When our pipe crawler's scissor lift is down, someone may lean on it with 500 N. Design the prop that is to take this load off the lift screw.

Datum: an M4 thread 6 mm below the flat deck, under a clearance hole. A 3 mm pin stands 4 mm out of the deck, 10 mm ahead of the thread. Above, the lift's guide plate comes down to 32.3 mm over the deck. Its lower edge runs fore and aft and covers the strip from 2 mm inboard to 6 mm outboard of the thread. The prop must not touch it in normal use, but the gap should stay under 0.5 mm.

Room: 9 mm inboard, where a raised panel starts, and 15 mm outboard, where a link swings. Sewage and grit get everywhere. We need 200 a year.

The load is a plain push downwards, so an L shape does it: a foot for the screw and an upright under the plate. It is milled from 6061-T6 bar, tumbled and anodised against the sewage.

The upright is 32 mm high, which leaves 0.3 mm below the plate. It is 21 mm wide and 9 mm thick, with a 7 × 18 mm slot through it. The smallest section is 14 × 9 = 126 mm², so 500 N gives 4 MPa on average.

The foot is 8 mm thick and 22 mm long. Its screw hole lies 6 mm behind the upright, so an M4 cap head and its key have room. The pin enters a 3.1 mm hole, 5 mm deep, under the upright and stops the block from turning about its single screw.

The model, in CadQuery:

```python
"""Rest block. It props the guide plate if the lowered lift is knocked from above.

The block stands on the deck at z = 0; x = 0 is the middle of its width and y = 0 the upright's front face.
Forward is -y and inboard is +x. The M4 thread's axis is at x = 2.5, y = 15.
"""

import math
import cadquery as cq

M4_CLEARANCE = 4.5
DRILL_POINT = 140
SCREW_PITCH = 61
LID_SCREW_X = 39
REST_X, REST_W, REST_T, REST_H, REST_FOOT_T, REST_FOOT_L = -41.5, 21, 9, 32, 8, 22
REST_SCREW = (-LID_SCREW_X, -SCREW_PITCH)
REST_PIN_STEP = 10
REST_Y = REST_SCREW[1] - 15


def drilled(d, depth):
    """A drilled hole's volume, going up from the origin to its conical point."""
    tip = depth + d / 2 / math.tan(math.radians(DRILL_POINT / 2))
    return (
        cq.Workplane("XZ")
        .polyline([(0, 0), (d / 2, 0), (d / 2, depth), (0, tip)])
        .close()
        .revolve(360, (0, 0, 0), (0, 1, 0))
    )


screw = (REST_SCREW[0] - REST_X, REST_SCREW[1] - REST_Y)

block = (
    cq.Workplane("YZ", origin=(-REST_W / 2, 0, 0))
    .polyline([(0, 0), (REST_FOOT_L, 0), (REST_FOOT_L, REST_FOOT_T), (REST_T, REST_FOOT_T), (REST_T, REST_H), (0, REST_H)])
    .close()
    .extrude(REST_W)
)
slot = cq.Workplane("XZ").center(-2, 19).slot2D(18, 7, 90).extrude(-REST_T)
screw_hole = cq.Workplane("XY").center(*screw).circle(M4_CLEARANCE / 2).extrude(REST_FOOT_T)
pin_hole = drilled(3.1, 5).translate((screw[0], screw[1] - REST_PIN_STEP, 0))

result = block.cut(slot).cut(screw_hole).cut(pin_hole)
```
